- Stops a lithium pouch cell from rattling in a small flying toy, by pressing it down on the battery cover.
- Above: the flat underside of a circuit board, the datum.
- Below: the cell's upper edge, 1.4 mm under the datum. It is 6 mm wide and 27 mm long, with 1.2 mm rounded corners.
- Board parts stand clear of the cell's outline, so 6 x 27 mm is free.
- The gap varies with the cell's height and with the mouldings.
- The cell slides in from below after the board is fitted, and is changed by the user.
- Landing upside down from 1.5 m, the cell pushes up with 13.5 N. Its foil must not be dented.
- 200,000 a year.

The gap is uncertain and the foil is soft, so I choose foam with adhesive on one face, die cut from tape. It sticks to the board and stays there when the cell is changed.

At 2.0 mm thick it is squeezed to 1.4 mm, or by 30%. It still touches the cell until the gap has grown by 0.6 mm. A strip of 12 x 4 mm along the middle of the cell covers the flat of its edge and leaves the ends free. In an upside-down landing the 13.5 N spreads over 48 mm², which is 0.28 MPa. The foam may go solid at that load, and then it still shields the foil from the bare board. The corners are rounded to 0.5 mm.

The part in FreeCAD (millimetres):

```python
"""Cell pad, before it is squeezed. Its adhesive face, on the board's underside, lies on z = 2, and x runs along the cell."""

import FreeCAD as App
import Part
from FreeCAD import Vector

PAD_W, PAD_L, PAD_H = 4, 12, 2  # foam tape under the board; the cell squeezes it to 1.4
FOAM_R = 0.5

pad = Part.makeBox(PAD_L, PAD_W, PAD_H, Vector(-PAD_L / 2, -PAD_W / 2, 0))
upright = [e for e in pad.Edges if abs(e.CenterOfMass.z - PAD_H / 2) < 1e-6]
pad = pad.makeFillet(FOAM_R, upright)

result = pad
Part.show(result)
```
